Design the piece that joins a drone's arm tube to its folding hinge. The tube is 40 mm outside.

Take the datum on the arm's axis, in the hinge face, with distances outward from the hub. The hub's fork has cheeks 32.2 mm apart and a face 48 mm wide, reaching 25 mm above and below the axis. The M5 pivot is 5 mm inside the face and 20 mm below the axis. When the arm hangs at 90 degrees, it must stop on the fork's underside, which is free for 19 mm behind the face.

A latch lever 24 mm wide pulls the joint shut with up to 660 N. Its round nose, 3.5 mm in radius, is centred 12.5 mm out and 35.3 mm up. Its heel rests 22.5 mm above the axis. A link 12 mm wide arches over the joint to the lever, from a pin 7 mm inside the face to one 21.5 mm out, both 34 mm up; the inside of the arch is 9.75 mm in radius. The nose is split by a slot 13.4 mm wide, which clears the link. Wear there must be adjustable. A cable plug needs a 20 mm hole.

Full thrust is 118 N, 556 mm out. Quantity: 1,800 a year.

The socket is a flange with a split sleeve behind it, milled from 6061-T6 and hard-anodised.

- **Sleeve:** 45 mm outside, so the lever's heel lands on it, and bored 40.1 mm. The tube enters 63 mm. Two M3 screws close the 3.2 mm slit underneath, and an M4 cross bolt stops the tube from turning or pulling out.
- **Flange:** 11 mm thick, flat against the fork. Thrust presses it shut with 118 N x 0.561 m = 66 N m, so the latch doesn't carry the thrust.
- **Foot:** it reaches 33 mm below the axis. Folded, it reaches 13 mm in from the pivot, flat against the fork's underside, and stops the arm.
- **Lugs:** two, each 7.5 mm wide, 32 mm over their outsides.
- **Latch seat:** a 30 degree ramp leads the nose into a groove of 3.7 mm radius. Two threaded M5 holes through the flange take set screws, on which the nose bears; turning them takes up wear.

Pockets in the hinge face save mass.

The model, in CadQuery:

```python
"""Arm socket."""

import math
import cadquery as cq

CLEAR = {2.5: 2.9, 3: 3.4, 4: 4.5, 5: 5.5}  # ISO 273 medium
HUB_GAP = 50
HINGE_W = 48
FORK_GAP = 32.2
PIVOT, PIVOT_D, KNUCKLE_R, LUG_W = (-5, -20), 5, 5, 7.5
FLANGE_T, FLANGE_FOOT, EAR_W, EAR_TOP = 11, -33, 24, 41  # the flange's foot stops the folded arm
FLANGE_POCKETS, FLANGE_POCKET_H, FLANGE_POCKET_DEPTH = {26.5: 38, -27: 14}, 7.5, 9  # height: width, in the hinge face
SLEEVE_D, SLEEVE_END, TUBE_SEAT, SOCKET_BOLT_X, BOLT_GRIP = 45, 66, 3, 36, 44
CLAMP_XS, CLAMP_Z, CLAMP_W, KEEL_Z, SLIT = (24, 54), -27, 12, -23.2, 3.2
GROMMET_D = 20
GROMMET_Z = -8.5
LINK_PIN = (-7, 34)
LINK_SPAN = 28.5
NOSE_AT = (-9, 1.3)
SEAT_R, SEAT_X, SHELF_END, RAMP_END, RAMP_ANGLE = 3.7, 12, 15, 22, 30  # a ramp under the lever leads the nose up into its seat
DRAW_SCREW_D = 5
DRAW_SCREW_Y = 9.5
LEVER_PIN = (LINK_PIN[0] + LINK_SPAN, LINK_PIN[1])
SEAT_Z = LEVER_PIN[1] + NOSE_AT[1]
TUBE_D = 40
TUBE_PLAY = 0.1


def both_sides(half):
    return [*half, *[(-x, y) for x, y in reversed(half)]]


shelf = SEAT_Z - SEAT_R
hinge_face = cq.Workplane("YZ")
flange_back = cq.Workplane("YZ", origin=(FLANGE_T, 0, 0))
sleeve_length = SLEEVE_END - FLANGE_T

sleeve = (
    flange_back.circle(SLEEVE_D / 2)
    .extrude(sleeve_length)
    .union(flange_back.center(0, -20).rect(CLAMP_W, 40).extrude(sleeve_length))
    .edges("|X")
    .filter(lambda e: -30 < e.Center().z < -10)
    .fillet(7.5)
    .cut(flange_back.center(0, KEEL_Z - 20).rect(SLEEVE_D, 40).extrude(sleeve_length))
)

# clamp lugs
lugs = (
    cq.Workplane("XZ")
    .center(FLANGE_T + sleeve_length / 2, KEEL_Z + 1)
    .rect(sleeve_length, 2)
    .extrude(CLAMP_W / 2, both=True)
)
for x in CLAMP_XS:
    lugs = lugs.union(
        cq.Workplane("XZ")
        .moveTo(x - 4, CLAMP_Z + 5)
        .lineTo(x - 4, CLAMP_Z)
        .threePointArc((x, CLAMP_Z - 4), (x + 4, CLAMP_Z))
        .lineTo(x + 4, CLAMP_Z + 5)
        .close()
        .extrude(CLAMP_W / 2, both=True)
    )
lugs = (
    lugs.edges("|Y")
    .filter(lambda e: abs(e.Center().z - KEEL_Z) < 0.01 and FLANGE_T + 1 < e.Center().x < SLEEVE_END - 1)
    .fillet(3.2)
)

flange = (
    hinge_face.polyline(
        both_sides([(HINGE_W / 2, FLANGE_FOOT), (HINGE_W / 2, HUB_GAP / 2 + 2), (EAR_W / 2 + 1, EAR_TOP)])
    )
    .close()
    .extrude(FLANGE_T)
    .edges("|X")
    .fillet(3)
)

saddle = (
    flange_back.circle(SLEEVE_D / 2)
    .extrude(RAMP_END - FLANGE_T)
    .union(flange_back.center(0, (shelf + 1) / 2).rect(EAR_W, shelf + 1).extrude(RAMP_END - FLANGE_T))
    .edges("|X")
    .filter(lambda e: 1 < e.Center().z < SLEEVE_D / 2)
    .fillet(7.5)
)

part = sleeve.union(lugs).union(flange).union(saddle)

# ramp, shelf and the seat of the lever's nose, under a lip
foot = shelf - (RAMP_END - SHELF_END) * math.tan(math.radians(RAMP_ANGLE))
seat = (
    cq.Workplane("XZ")
    .moveTo(SEAT_X, shelf)
    .lineTo(SHELF_END, shelf)
    .lineTo(RAMP_END, foot)
    .lineTo(RAMP_END, SEAT_Z)
    .lineTo(SEAT_X + SEAT_R, SEAT_Z)
    .threePointArc((SEAT_X - SEAT_R, SEAT_Z), (SEAT_X, shelf))
    .close()
    .extrude(HINGE_W, both=True)
)
top_chamfer = (
    cq.Workplane("XZ")
    .polyline([(0, EAR_TOP - 2), (2, EAR_TOP), (0, EAR_TOP)])
    .close()
    .extrude(HINGE_W, both=True)
)
part = part.cut(seat).cut(top_chamfer)

lug_y = (FORK_GAP - 0.2 - LUG_W) / 2
for side in (1, -1):
    part = part.union(
        cq.Workplane("XZ", origin=(0, side * lug_y, 0))
        .moveTo(0, PIVOT[1] + KNUCKLE_R)
        .lineTo(PIVOT[0], PIVOT[1] + KNUCKLE_R)
        .threePointArc((PIVOT[0] - KNUCKLE_R, PIVOT[1]), (PIVOT[0], PIVOT[1] - KNUCKLE_R))
        .lineTo(0, PIVOT[1] - KNUCKLE_R)
        .close()
        .moveTo(*PIVOT)
        .circle(PIVOT_D / 2 + 0.05)
        .extrude(LUG_W / 2, both=True)
    )

part = (
    part.copyWorkplane(cq.Workplane("YZ", origin=(SLEEVE_END, 0, 0)))
    .pushPoints([(0, 0)])
    .cskHole(TUBE_D + TUBE_PLAY, TUBE_D + TUBE_PLAY + 1, 90, depth=SLEEVE_END - TUBE_SEAT)
)
part = part.cut(hinge_face.center(0, GROMMET_Z).circle(GROMMET_D / 2).extrude(TUBE_SEAT))
for z, width in FLANGE_POCKETS.items():
    part = part.cut(hinge_face.center(0, z).slot2D(width, FLANGE_POCKET_H).extrude(FLANGE_POCKET_DEPTH))
part = part.cut(
    hinge_face.pushPoints([(side * DRAW_SCREW_Y, SEAT_Z) for side in (1, -1)])
    .circle(DRAW_SCREW_D / 2)
    .extrude(FLANGE_T)
)
part = part.cut(
    cq.Workplane("XY")
    .center(SLEEVE_END, 0)
    .slot2D(2 * (SLEEVE_END - FLANGE_T - 5) + SLIT, SLIT)
    .extrude(-40)
)
for side in (1, -1):
    bolt_plane = cq.Plane(origin=(SOCKET_BOLT_X, side * SLEEVE_D / 2, 0), xDir=(1, 0, 0), normal=(0, side, 0))
    part = (
        part.copyWorkplane(cq.Workplane(bolt_plane))
        .pushPoints([(0, 0)])
        .cboreHole(4.2, 10, (SLEEVE_D - BOLT_GRIP) / 2, depth=6)
    )
part = (
    part.copyWorkplane(cq.Workplane("XZ", origin=(0, -CLAMP_W / 2, 0)))
    .pushPoints([(x, CLAMP_Z) for x in CLAMP_XS])
    .cboreHole(3, CLEAR[3], CLAMP_W / 2, depth=CLAMP_W)
)

result = part
```
